Inside the cabinet of a palletizing station, two equal supports carry the robot controller and the upright plate with the electrics. Design one.

- It bridges two steel beams of the base. From the front beam's rear edge (0), the rear beam runs from 320 to 400 mm. The front beam lies before 0.
- The controller's ears sit on its centre line at 55 and 225 mm, with M6 screws.
- The electrics plate has a 3 mm foot with two M6 screws at 349.5 mm, 22 mm to each side. These are right above the closed rear beam.
- The cabinet's front sheet stands at -10 mm, with a window 82 mm wide and 16 mm high for the support's end.
- About 12 kg rests on each support.
- 600 a year, two in each station.

Twelve kilograms on a 320 mm span is little: 120 N x 320 / 4 on an 80 x 15 mm section gives about 3 N/mm². Strength therefore doesn't choose the size; the screws and the window do.

I use flat bar in S235, 80 x 15 mm, sawn to 420 mm and welded to both beams. It passes the 82 x 16 mm window, laps the front beam by 20 mm and covers the whole width of the rear one. On the front beam the weld runs only across the bar's end: the window leaves 1 mm at each side, and a seam along the bar would stand in the sheet's way.

The two screws over the rear beam have no way out below. A 15 mm bar swallows an M6x16 through the 3 mm foot, which reaches 13 mm deep, so no screw bottoms on the beam. The other two positions get the same M6 thread, tapped through.

Four holes and two saw cuts are nearly all the work, and the piece fits either side. The front end stands 10 mm out of the cabinet, where a hand can meet it, and a saw leaves sharp edges. Its top edge and its two upright ones are therefore broken by 0.5 mm before the bar is welded in; the lower one stays square, as the weld covers it.

The model, in OpenSCAD:

```openscad
// Bearer. Its underside lies on z = 0 and its front end on y = 0, which is 20 mm before the front beam's rear edge; y runs to the back.
// The constants count y from the station's own origin, where that edge lies at -710.

$fn = 96;
eps = 0.01;

EDGE_BREAK = 0.5;  // of the front end's sawn edges, which a hand can meet
BEAM = 80;
MIDDLE_BEAM_Y = -350;
BEARER_X = 166;
BEARER_W = 80;
BEARER_T = 15;
BEARER_FRONT = -730;
BEARER_L = MIDDLE_BEAM_Y + BEAM / 2 - BEARER_FRONT;
GEAR_PLATE_Y = -335;
GEAR_PLATE_FOOT = 45;
CONTROLLER = [300, 220, 130];
CONTROLLER_Y = -570;
THREAD = 6;

function controller_ears() =
    [for (side = [1, -1]) [BEARER_X, CONTROLLER_Y + side * (CONTROLLER[1] / 2 - 25)]];

function gear_plate_bolts() =
    [for (x = [-22, 22]) [BEARER_X + x, GEAR_PLATE_Y - GEAR_PLATE_FOOT / 2 - 3]];

function bearer_holes() =
    [for (p = concat(controller_ears(), gear_plate_bolts())) p - [BEARER_X, BEARER_FRONT]];

module bar() {
    // all front edges are broken but the lowest, which the weld covers
    hull() {
        translate([-BEARER_W / 2, EDGE_BREAK, 0])
            cube([BEARER_W, BEARER_L - EDGE_BREAK, BEARER_T]);
        translate([-BEARER_W / 2 + EDGE_BREAK, 0, 0])
            cube([BEARER_W - 2 * EDGE_BREAK, BEARER_L, BEARER_T - EDGE_BREAK]);
    }
}

difference() {
    bar();
    for (p = bearer_holes())
        translate([p[0], p[1], -eps])
            cylinder(d = THREAD, h = BEARER_T + 2 * eps);
}
```
